A small brushed motor drives one wheel of a toy car through a gear train; this is the gear on its shaft. The shaft is 2 mm across, turns at up to 9,400 rpm and stalls at 2.7 mN m.

Measure from the motor's front face. Its boss ends at 1.6 mm and the shaft at 9 mm. The mating gear is nylon with 32 teeth, module 0.6, 20° pressure angle and a profile shift of −0.4. It lies from 1.7 to 4.4 mm, on an axis 12 mm away, and the stage must reduce 4:1.

The motor is fitted with its gear already on, from inside the housing, so the gear has to pass the 6.2 mm hole that later seats the motor's boss. The train is greased and closed. Two go into each car, 400,000 a year. No key or screw, please.

A 4:1 stage against 32 teeth fixes 8 teeth of module 0.6. So few teeth would be deeply undercut, so the profile is shifted out by 0.4, matching the wheel's −0.4 and keeping the 12 mm centre distance.

The full tips would measure 6.3 mm and not pass the housing. They are topped to 6.0 mm, which leaves 0.2 mm in the hole.

The gear is moulded in acetal, which runs well against nylon. Its bore is 1.95 mm for a press fit on the 2 mm shaft, and 0.9 mm of wall remains under the tooth roots. At a stall the teeth carry 2.7 / 2.4 = 1.1 N, which is little.

It runs from 1.8 to 4.7 mm, so it clears the boss by 0.2 mm and covers nearly the whole face of the wheel.

The part in CadQuery (millimetres):

```python
"""Motor pinion, along z; the motor's front face lies at z = 14.3."""

import math
import cadquery as cq

PIN = 2
MODULE, SHIFT, BACKLASH = 0.6, 0.4, 0.07
PINION = 8
MOTOR_BOSS = 6.1


def polar(radius, degrees):
    a = math.radians(degrees)
    return radius * math.cos(a), radius * math.sin(a)


def involute(a):
    return math.tan(a) - a


def gear(count, z0, z1):
    """An involute wheel with a tooth on +x. Pinions are shifted out by as much as their wheels are shifted in."""
    pressure = math.radians(20)
    base, root = MODULE * count / 2 * math.cos(pressure), MODULE * (count / 2 - 1.25 + SHIFT)
    tip = MODULE * (count / 2 + 0.85 + SHIFT)

    def half(r):
        pitch_half = (math.pi / 2 + 2 * SHIFT * math.tan(pressure) - BACKLASH / MODULE) / count
        return math.degrees(pitch_half + involute(pressure) - involute(math.acos(min(base / r, 1))))

    radii = (root, base, (base + tip) / 2, tip)
    profile = cq.Workplane("XY", origin=(0, 0, z0))
    for k in range(count):
        rise, fall = ([polar(r, 360 * k / count + side * half(r)) for r in radii] for side in (-1, 1))
        profile = profile.lineTo(*rise[0]) if k else profile.moveTo(*rise[0])
        profile = (
            profile.lineTo(*rise[1])
            .threePointArc(rise[2], rise[3])
            .lineTo(*fall[3])
            .threePointArc(fall[2], fall[1])
            .lineTo(*fall[0])
        )
    return profile.close().extrude(z1 - z0)


# topped, to pass the motor's seat
topping = cq.Workplane("XY", origin=(0, 0, 16)).circle((MOTOR_BOSS - 0.1) / 2).extrude(4)
bore = cq.Workplane("XY", origin=(0, 0, 16)).circle((PIN - 0.05) / 2).extrude(4)

pinion = gear(PINION, 16.1, 19).intersect(topping).cut(bore)

result = pinion
```
